Inside a generator's air intake, the flat steel front of the duct reflects the noise of the engine's cooling fan, which has 18 blades and turns at 60 revolutions a second; a lining is wanted there to soften it. Measured from the steel's free left edge and the inner face of its lower flange, the lining has 144 mm of width up to the tips of two bolts and 239 mm of height up to the upper flange, and the air inlet in the right-hand end begins 23 mm behind the steel. Damp outdoor air streams past toward the fan, so nothing may come loose, and 20,000 sets a year need one each.

Soft foam absorbs sound and weighs next to nothing, and a flat piece can be cut from sheet on steel rules. I take self-adhesive foam: it holds over its whole face, 136 x 230 = 313 cm², so the air stream finds no loose middle to lift.

- **Outline:** 136 x 230 with corners of 1. It stays 4 to 5 inside the steel's left edge and flanges, so it can be placed by hand without riding up on the bends. The bolt tips keep 4 of clearance.
- **Thickness 10:** it leaves 13 before the inlet, so it doesn't narrow the air's way in.

The fan's main tone is 18 x 60 = 1080 Hz, with a quarter wave of 340 / 1080 / 4 = 79 mm. Foam of 10 does little there and works mainly on the higher tones. What it gains is to be tested.

CAD program (build123d, mm):

```python
"""Air box foam.

The origin lies away from the part: the steel's free left edge is at x = 350, the steel's inner face at y = -274.79
and the lower flange's inner face at z = 66.21. x runs to the right, y into the duct and z up."""

from math import radians, sin, tan
from build123d import *

GAUGE_18 = 1.21
FOAM = 10
BASE_H = 65
BULKHEAD_X = 346
SHELF_Z = 313.5
SKIRT_X = 506
BOX_FRONT = -276
X = Vector(1, 0, 0)
Y = Vector(0, 1, 0)


def way_of(frame, way):
    return [round(v, 6) for v in (frame * Pos(way)).position - frame.position]


FLOOR = Location()


def rounded(corners, radii, closed=True):
    """A wire through the corners, each rounded by its radius."""
    turns = []
    for i, (c, r) in enumerate(zip(corners, radii)):
        if not r:
            turns.append((c, None, c))
            continue
        u, v = (corners[i - 1] - c).normalized(), (corners[(i + 1) % len(corners)] - c).normalized()
        half = radians(u.get_angle(v)) / 2
        turns.append((c + u * (r / tan(half)), c + (u + v).normalized() * (r / sin(half) - r), c + v * (r / tan(half))))
    edges = []
    for i, (start, middle, end) in enumerate(turns):
        if middle is not None:
            edges.append(Edge.make_three_point_arc(start, middle, end))
        onward = turns[(i + 1) % len(turns)][0]
        if (closed or i + 1 < len(turns)) and (onward - end).length > 1e-6:
            edges.append(Edge.make_line(end, onward))
    return Wire(edges)


def outline(points, r=0):
    """A sketch through (u, v) or (u, v, radius)."""
    if sum(a[0] * b[1] - a[1] * b[0] for a, b in zip(points, [*points[1:], points[0]])) < 0:
        points = points[::-1]
    return Face(rounded([Vector(p[0], p[1]) for p in points], [p[2] if len(p) > 2 else r for p in points]))


def rect(u0, u1, v0, v1, r=0):
    return outline([(u0, v0), (u1, v0), (u1, v1), (u0, v1)], r)


def level(axis, at):
    """The sketch plane across an axis: (y, z) across X, (x, z) across Y, (x, y) across Z."""
    return (Plane.YZ if axis is X else Plane.XZ if axis is Y else Plane.XY).offset(-at if axis is Y else at).location


def prism(sketch, axis, start, end, mode=Mode.ADD, taper=0, frame=FLOOR):
    """Extrudes a sketch, or several, along an axis."""
    way = Vector(way_of(frame, axis)).normalized() if frame is not FLOOR else axis
    way = way if end > start else -way
    faces = [frame * level(axis, start) * face for face in (sketch if isinstance(sketch, list) else [sketch])]
    faces = [face if face.normal_at().dot(way) > 0 else -face for face in faces]
    return extrude(faces, abs(end - start), taper=taper, mode=mode)


with BuildPart() as foam:
    prism(rect(BULKHEAD_X + 8, SKIRT_X - 16, BASE_H + 6, SHELF_Z - 12.5, 1), Y, BOX_FRONT + GAUGE_18, BOX_FRONT + GAUGE_18 + FOAM)

result = foam.part
```
